Two of these close round the core of a stage light: 20,000 a year, with tooling cost critical. Beam axis z points forward, x toward this half's pivot; the halves meet at x = 0.

- Pivot: M8 stud along x at z = -100, pulling 1,250 N into a thread that can't turn. A 25 mm washer bears at x = 111.5.
- Core plate: rear face z = -88.5, M4 screws at (89, ±26).
- Rear panel: 125 mm disc, inner face z = -196.5, M3 screws at (40, ±40).
- Safety eye: M6 at (50, 19), 360 N rearward.
- Front ring: radius 91.7, sides to x = 95.5 at y = ±40, back at z = -1.5; catch it when pushed.
- Two accessory plates, 199 mm wide, slide along y: one 1.5 mm thick above screw heads at z = 2.9, one 4 mm thick ahead of it. Accessory latches sit across the seam at the front, in pockets 31 mm wide from y = ±98 outward.
- Air enters behind a 161 mm disc at z = -156 and leaves ahead of the core plate. Keep fingers out.

Tooling cost decides the layout: one die must give both halves. Each half has two tapped M4 bosses on one side of the seam and two screw wells on the other, so a second casting turned by 180 degrees about the beam fits the first.

I cast it in A380 with 2.5 mm walls, then drill and tap it, and powder coat it with the threads masked. The die opens along x. Vents, ribs and both accessory channels follow that pull, with 1 degree of draft on deep faces and 0.6 degree on the lugs. The vents start at 3.5 and 4.5 mm and stay under 6 mm.

At the pivot a hexagonal pocket keeps a pressed-in nut from turning, and 4 mm of metal takes its pull. The eye's lug is 20 × 5.5 mm: 360 N on a 14 mm lever gives about 50 MPa.

Two lugs stand 0.5 mm behind the front ring and catch it. The inner channel reaches z = 5.2, which leaves 2.3 mm over the screw heads.

The model, in FreeCAD:

```python
"""Housing half."""

import FreeCAD as App
import Part
from FreeCAD import Vector
from math import acos, cos, radians, sin, sqrt, tan

M4_CLEAR = 4.5
DRAFT = 1  # on the deep faces along the pull, so the front falls slightly toward the rails
SLOPE = tan(radians(DRAFT))
WALL, LENGTH = 2.5, 200
BARREL_R, BARREL_AXIS = 106, 255  # half axes of the barrel's ellipse
EDGE_R, PIVOT_Z, PAD_D, PAD_X = 1.2, -100, 40, 111.5
SPINE_Y, SPINE_X, SPINE_ARC, SPINE_FLANK, SPINE_END = 108, 39.5, 750, 21, -128
WAIST_X, WAIST_Z, WAIST_H = 30.5, -41, 23
CHEEK_X, CHEEK_EDGE, CHEEK_FLANK, CHEEK_END_R, CHEEK_END_Z, NIB_Z = 111, (107, 42), 27.5, 61, -62, -83
RAIL_H, LIP_X, LIP_Y, RAIL_HOLE = 14.5, 96.5, 40.5, (100.5, 29.5)
CHANNEL_X, CHANNEL_L, CHANNELS = 100, 97, [(-2, 5.2), (6.8, 11.3)]  # the inner one leaves 2.3 over the front screws
GRIP_X, GRIP_L, GRIPS = 108.3, 54, [(0, 110.9, 14), (11, 110.8, 6), (19.5, 110.2, 6)]  # y, crest and radius of each scallop
VENT_Z, VENT_W, VENT_Y = [-31.5 - 8.5 * k for k in range(3)], 3.5, (54, 95)
GROOVE_Z, GROOVE_W, GROOVE_DEPTH, GROOVE_X = [-17, *(-58 - 17.5 * k for k in range(5))], 1.6, 0.6, 53.5
LATCH_X, LATCH_Y, LATCH_SHELF, LATCH_END, TAB = 15.5, 98, (102, -9), (106.5, -28), (9.5, 102.5, -11.5)
INLET_Z, INLET_L = [-159.5 - 8 * k for k in range(4)], 92  # behind the 161 mm disc
SEAM_SCREWS, SEAM_FLOOR, WELL_D = [(95, -65), (90, -112)], 5, 8.8  # y and z
NUT_X, NUT_AF, NUT_H, NUT_HOLE = 107.5, 13, 6.5, 10  # M8 press nut with a knurled collar, and the floor of its pocket
LUG_W, RING_STOP, RING_PLAY = 9, (64.5, 62), 0.5  # lugs inside; two in each half catch the front ring when it is pushed
EYE_AT, EYE_LUG, EYE_HOLE = (50, 19), (20, 5.5), 8  # the lug for the safety wire's eye, and the hole for its M6 press nut
RING_R = 91.7
RING_T = 1.5
RING_GAP = 1
WING_ROOT = 37
WING_TIP = (95.5, 40)
POST_L = 85
CARRIER_T = 2
CARRIER_SCREW = (89, 26)
CARRIER_Z = -RING_T - POST_L - CARRIER_T  # rear face of the core plate
PANEL_R, PANEL_T, PANEL_Z, PANEL_SCREW = 62.5, 1.5, 2 - LENGTH, 40
SIDES = (1, -1)


def flat(points):
    """A flat face with the given corners."""
    return Part.Face(Part.makePolygon([*points, points[0]]))


def rectangle(x, y, z, width, height):
    """Corners of a rectangle across x, from its middle."""
    return [
        Vector(x, y + a * width / 2, z + b * height / 2)
        for a, b in ((-1, -1), (1, -1), (1, 1), (-1, 1))
    ]


def both(shape):
    """A shape and its mirror image on the other side."""
    return [shape, shape.mirror(Vector(0, 0, 0), Vector(0, 1, 0))]


def uprights(shape, x):
    """The edges along z that lie as far out as x."""
    return [e for e in shape.Edges if e.BoundBox.ZLength > 1 and abs(e.CenterOfMass.x) > x - 1]


def drafted(outline, along, draft):
    """Extrude an outline with corners that stay sharp; a negative draft widens it."""
    grow = -along.Length * tan(radians(draft))
    before, after = outline[-1:] + outline[:-1], outline[1:] + outline[:1]
    normal = Vector(0, 0, 0)
    for p, q in zip(outline, after):
        normal = normal + p.cross(q)
    normal.normalize()
    far = []
    for o, p, q in zip(before, outline, after):
        a = (p - o).cross(normal).normalize()
        b = (q - p).cross(normal).normalize()
        far.append(p + along + (a + b) * (grow / (1 + a.dot(b))))
    sides = [flat(corners) for corners in zip(outline, after, far[1:] + far[:1], far)]
    return Part.Solid(Part.Shell([flat(outline[::-1]), flat(far), *sides]))


def cone(at, r, along, draft, seam=Vector(0, 1, 0)):
    """Extrude a circle; a negative draft widens it."""
    far_r = r - along.Length * tan(radians(draft))
    profile = flat([at, at + seam * r, at + along + seam * far_r, at + along])
    return profile.revolve(at, along, 360)


def rounded(at, width, height, length, draft, r=None):
    """Extrude a slot, or a rectangle with corners of radius r, along x; a negative draft widens it."""
    r = r or min(width, height) / 2
    along, grow = Vector(length, 0, 0), -abs(length) * tan(radians(draft))
    y, z = width / 2 - r, height / 2 - r
    solids = []
    for run, out, half in (
        (Vector(0, y, 0), Vector(0, 0, 1), height / 2),
        (Vector(0, 0, z), Vector(0, 1, 0), width / 2),
    ):
        if run.Length > 0:
            near, far, start = out * half, out * (half + grow), at - run
            profile = flat([start - near, start + near, start + along + far, start + along - far])
            solids.append(profile.extrude(run * 2))
    for a, b in {(y, z), (y, -z), (-y, z), (-y, -z)}:
        solids.append(cone(at + Vector(0, a, b), r, along, draft, Vector(0, -a, -b).normalize()))
    return solids[0].multiFuse(solids[1:]).removeSplitter()


def barrel_r(z):
    return BARREL_R * sqrt(1 - (z / BARREL_AXIS) ** 2)


def barrel(inset):
    r, axis = BARREL_R - inset, BARREL_AXIS - inset
    top, bottom = 1, -LENGTH - 4
    ellipse = Part.Ellipse(Vector(0, 0, axis), Vector(-r, 0, 0), Vector(0, 0, 0))
    start, end = acos(top / axis), acos(bottom / axis)
    rest = Part.makePolygon([ellipse.value(end), Vector(0, 0, bottom), Vector(0, 0, top), ellipse.value(start)])
    profile = Part.Face(Part.Wire([ellipse.toShape(start, end), *rest.Edges]))
    return profile.revolve(Vector(0, 0, 0), Vector(0, 0, 1), 360)


def spines(inset):
    """The raised bands along both seams, with a waist at the vents."""
    top, x, lean = SPINE_Y - inset, SPINE_X - inset * 0.7, tan(radians(SPINE_FLANK))
    corner = Vector(x, top - x * SLOPE, 1)
    foot, crest = Vector(x + 30 * lean, top - 30, 1), Vector(-1, top + SLOPE, 1)
    a, b = (foot - corner).normalize(), (crest - corner).normalize()
    half = a.getAngle(b) / 2
    first, last = corner + a * (EDGE_R / tan(half)), corner + b * (EDGE_R / tan(half))
    middle = corner + (a + b).normalize() * (EDGE_R / sin(half) - EDGE_R)
    rest = Part.makePolygon([last, crest, Vector(-1, top - 30, 1), foot, first])
    section = Part.Face(Part.Wire([Part.Arc(first, middle, last).toShape(), *rest.Edges]))

    end = SPINE_END + inset
    behind = flat([
        Vector(-5, 0, end - 15 * SLOPE),
        Vector(95, 0, end + 285 * SLOPE),
        Vector(95, 0, -LENGTH),
        Vector(-5, 0, -LENGTH),
    ]).extrude(Vector(0, SPINE_Y + 5, 0))

    flank = Vector(WAIST_X - inset, SPINE_Y - 1, WAIST_Z)
    across, up = Vector(-lean, 1, 0).normalize() * 40, Vector(0, 0, WAIST_H / 2 + inset)
    waist = drafted(
        [flank - across - up, flank + across - up, flank + across + up, flank - across + up],
        Vector(1, lean, 0).normalize() * 20,
        -2 * DRAFT,
    )
    spine = section.revolve(Vector(0, SPINE_Y - SPINE_ARC, 1), Vector(-1, 0, 0), 12)
    return both(spine.cut(behind).cut(waist))


def cheek(inset):
    """The crowned side that carries rail and pivot."""
    x, y, z = CHEEK_EDGE[0] - inset, CHEEK_EDGE[1] - inset * 0.6, RAIL_H + 1
    root = (x - 45, y + 45 * tan(radians(CHEEK_FLANK)))
    end_d = 2 * (CHEEK_END_R - inset * 1.1)
    outline = rounded(Vector(CHEEK_X + 1, 0, 0), end_d, -2 * CHEEK_END_Z + end_d, -55, -CHEEK_FLANK)
    crown = Part.Arc(Vector(x, -y, z), Vector(CHEEK_X - inset, 0, z), Vector(x, y, z)).toShape()
    rest = Part.makePolygon([
        Vector(x, y, z), Vector(root[0], root[1], z), Vector(root[0], -root[1], z), Vector(x, -y, z)
    ])
    solid = Part.Face(Part.Wire([crown, *rest.Edges])).extrude(Vector(0, 0, -LENGTH))
    return solid.makeFillet(EDGE_R, uprights(solid, x)).common(outline)


def on_front(edge):
    """Whether an edge borders the drafted front, away from seam and rail."""
    middle = edge.valueAt((edge.FirstParameter + edge.LastParameter) / 2)
    return abs(middle.z + middle.x * SLOPE) < 0.01 and 1 < middle.x < LIP_X - 5


def housing_skin():
    """The outside of a half, with all that the cavity forms."""
    grooves = []
    for z in GROOVE_Z:
        end = sqrt(barrel_r(z) ** 2 - GROOVE_X ** 2)
        for s in SIDES:
            at = Vector(GROOVE_X - 10, s * (end + VENT_Y[0]) / 2, z)
            grooves.append(rounded(at, end - VENT_Y[0], GROOVE_W, 55, -DRAFT))
    grooves = Part.makeCompound(grooves).cut(barrel(GROOVE_DEPTH))

    # drafted front and rear, and the block of the rail
    x, far = LIP_X - 0.5, CHEEK_X + 5
    block = flat([
        Vector(px, -SPINE_Y - 5, pz)
        for px, pz in (
            (0, 0),
            (0, -LENGTH),
            (far, far * SLOPE - LENGTH),
            (far, RAIL_H - (far - x) * SLOPE),
            (x, RAIL_H),
            (x, -x * SLOPE),
        )
    ]).extrude(Vector(0, 2 * (SPINE_Y + 5), 0))
    part = barrel(0).cut(grooves).multiFuse([*spines(0), cheek(0)]).common(block)
    part = part.makeFillet(0.8, [e for e in part.Edges if on_front(e)])

    # pivot pad
    added = [cone(Vector(PAD_X, 0, PIVOT_Z), PAD_D / 2, Vector(-2, 0, 0), -20)]

    for s in SIDES:  # nibs on the cheek's edges
        at = Vector(CHEEK_EDGE[0] - 1.5, s * (CHEEK_EDGE[1] - 1) - 1.5, NIB_Z)
        nib = flat([at + Vector(px, 0, pz) for px, pz in ((0, 0), (3.7, 0.4), (1, 14), (0, 14))])
        added.append(nib.extrude(Vector(0, 3, 0)))
    part = part.multiFuse(added)

    # scalloped grip
    grip = Part.makeBox(6, GRIP_L, RAIL_H, Vector(GRIP_X, -GRIP_L / 2, 1))
    for y, crest, r in GRIPS:
        for v in {y, -y}:
            grip = grip.cut(
                Part.makeCylinder(r, RAIL_H, Vector(crest - 0.1 - r, v, RAIL_H + 1), Vector(0, 0, -1))
            )
    part = part.cut(grip)

    # sunk field on the rail
    field = rectangle(CHANNEL_X - 1, 0, RAIL_H + 1.3, 2 * RAIL_HOLE[1] + 4, 4)
    part = part.cut(drafted(field, Vector(15, 0, 0), -DRAFT))

    # air outlets
    part = part.cut([
        rounded(Vector(WAIST_X + 6, s * sum(VENT_Y) / 2, z), VENT_Y[1] - VENT_Y[0], VENT_W, 58, -DRAFT)
        for s in SIDES
        for z in VENT_Z
    ])

    # air inlets
    part = part.cut([rounded(Vector(50, 0, z), INLET_L, VENT_W + 1, 35, -DRAFT) for z in INLET_Z])

    # wells for the seam screws
    return part.cut([
        cone(Vector(SEAM_FLOOR, -y, z), WELL_D / 2, Vector(55, 0, 0), -DRAFT) for y, z in SEAM_SCREWS
    ])


def ring_outline(grow, height):
    r, (x, y) = RING_R + grow, (WING_TIP[0] + grow, WING_TIP[1] + grow * 1.5)
    root = (r * cos(radians(WING_ROOT)), r * sin(radians(WING_ROOT)))
    right = [Vector(root[0], -root[1], 0), Vector(x, -y, 0), Vector(x, y, 0), Vector(root[0], root[1], 0)]
    left = [Vector(-p.x, -p.y, 0) for p in right]
    outline = Part.Wire([
        *Part.makePolygon(right).Edges,
        Part.Arc(right[-1], Vector(0, r, 0), left[0]).toShape(),
        *Part.makePolygon(left).Edges,
        Part.Arc(left[-1], Vector(0, -r, 0), right[0]).toShape(),
    ])
    solid = Part.Face(outline).extrude(Vector(0, 0, height))
    return solid.makeFillet(3, uprights(solid, x))


def housing_room():
    """The inside of a half, with all that the core forms."""
    shelf, end, out, start = LATCH_SHELF, LATCH_END, SPINE_Y + 4, LIP_X - 8.5

    # pockets for the accessory latch
    pocket = [
        Vector(0, y, z)
        for y, z in ((LATCH_Y, 3), (LATCH_Y, shelf[1]), shelf, end, (out, end[1]), (out, 3))
    ]
    latches = Part.makeCompound(both(drafted(pocket, Vector(LATCH_X, 0, 0), DRAFT)))
    # tab and pip that keep a latch
    tab = rectangle(TAB[0], -TAB[1] - 10, TAB[2] + 10, 20, 20)
    latches = latches.cut([
        drafted(tab, Vector(10, 0, 0), -2 * DRAFT),
        Part.makeSphere(1.1, Vector(LATCH_X, TAB[1] + 0.5, -1.5)),
    ])
    # cored out sideways
    side = rectangle(0, LATCH_Y + 3.6, shelf[1] + 3.1, 7.2, 6.2)
    latches = latches.multiFuse(both(drafted(side, Vector(SPINE_X - 4, 0, 0), DRAFT)))

    depth = LENGTH - WALL - 6
    part = barrel(WALL).multiFuse([*spines(WALL), cheek(WALL)])
    part = part.common(
        drafted(rectangle(0, 0, -WALL - depth / 2, 3 * SPINE_Y, depth), Vector(CHEEK_X, 0, 0), DRAFT)
    )

    # front opening
    part = part.fuse(ring_outline(RING_GAP, RAIL_H + 4 * WALL).translated(Vector(0, 0, -2 * WALL)))

    # rear opening
    part = part.fuse(Part.makeCylinder(PANEL_R + 0.5, 20, Vector(0, 0, 10 - LENGTH), Vector(0, 0, -1)))

    for low, high in CHANNELS:  # two channels for a filter frame and a barn door, cored out behind
        for width, x in ((CHANNEL_L, CHANNEL_X), (2 * RAIL_HOLE[1] + 7, GRIP_X - WALL)):
            channel = rectangle(x, 0, (low + high) / 2, width, high - low - (x - CHANNEL_X) * 0.1)
            part = part.fuse(drafted(channel, Vector(start - x, 0, 0), -DRAFT))

    # lead-ins of the lips
    lead_in = flat([
        Vector(start, LIP_Y, 3),
        Vector(LIP_X, LIP_Y, 3),
        Vector(LIP_X + 6, LIP_Y + 7.5, 3),
        Vector(start, LIP_Y + 7.5, 3),
    ]).extrude(Vector(0, 0, RAIL_H))
    part = part.multiFuse(both(lead_in))

    # walls behind the latch pockets
    wall = [
        Vector(0, y, z)
        for y, z in (
            (LATCH_Y - WALL, 0),
            (LATCH_Y - WALL, shelf[1] - WALL),
            (shelf[0] - 2, shelf[1] - WALL),
            (end[0] - 2, end[1] - WALL),
            (out, end[1] - WALL),
            (out, 0),
        )
    ]
    part = part.cut(both(drafted(wall, Vector(50, 0, 0), -DRAFT)))
    part = part.fuse(latches)

    # seam bosses, tied to the wall
    for y, z in SEAM_SCREWS:
        part = part.cut([
            cone(Vector(0, y, z), 4, Vector(60, 0, 0), -DRAFT),
            drafted(rectangle(0, y + 6, z, 12, WALL), Vector(60, 0, 0), -DRAFT),
            rounded(Vector(0, -y - 4, z), 8 + WELL_D + 2 * WALL, WELL_D + 2 * WALL, 60, -DRAFT),
        ])

    # boss and pocket of the pivot nut
    part = part.cut(cone(Vector(NUT_X - NUT_H, 0, PIVOT_Z), 10.5, Vector(10, 0, 0), -3 * DRAFT))
    nut_r = (NUT_AF + 0.3) / cos(radians(30)) / 2
    nut = [
        Vector(NUT_X, nut_r * cos(radians(60 * k)), PIVOT_Z + nut_r * sin(radians(60 * k)))
        for k in range(6)
    ]
    part = part.fuse(drafted(nut, Vector(-8, 0, 0), -2 * DRAFT))

    for (x, y), z, thick in (
        (CARRIER_SCREW, CARRIER_Z - 3, 5.8),
        ((PANEL_SCREW, PANEL_SCREW), PANEL_Z + PANEL_T + 2.5, 4.8),
        (RING_STOP, -RING_T - RING_PLAY - 1.5, 3),
    ):  # lugs
        lug = rectangle(x - LUG_W / 2, y, z, LUG_W, thick)
        part = part.cut(both(drafted(lug, Vector(25, 0, 0), -0.6 * DRAFT)))

    # lug for the safety eye
    at = Vector(EYE_AT[0] - EYE_HOLE, EYE_AT[1], PANEL_Z + PANEL_T + 0.15 + EYE_LUG[1] / 2)
    return part.cut(rounded(at, EYE_LUG[0], EYE_LUG[1], 28, -0.6 * DRAFT, 1))


def housing_holes():
    """Drilled after casting: place, direction, diameter, depth, and whether it is tapped."""
    return [((PAD_X, 0, PIVOT_Z), (-1, 0, 0), NUT_HOLE, 8, False),
            *[((0, y, z), (1, 0, 0), 4, 10, True) for y, z in SEAM_SCREWS],
            *[((0, -y, z), (1, 0, 0), M4_CLEAR, SEAM_FLOOR + 2, False) for y, z in SEAM_SCREWS],
            *[((CARRIER_SCREW[0], s * CARRIER_SCREW[1], CARRIER_Z), (0, 0, -1), 4, 9, True) for s in SIDES],
            *[((PANEL_SCREW, s * PANEL_SCREW, PANEL_Z + PANEL_T), (0, 0, 1), 3, 7.5, True) for s in SIDES],
            ((*EYE_AT, PANEL_Z + PANEL_T), (0, 0, 1), EYE_HOLE, EYE_LUG[1] + 3, False),
            *[((RAIL_HOLE[0], s * RAIL_HOLE[1], RAIL_H), (0, 0, -1), 3, 4, False) for s in SIDES]]


part = housing_skin().cut(housing_room())
for at, along, d, depth, _ in housing_holes():
    part = part.cut(Part.makeCylinder(d / 2, depth, Vector(*at), Vector(*along)))

result = part.removeSplitter()
Part.show(result)
```
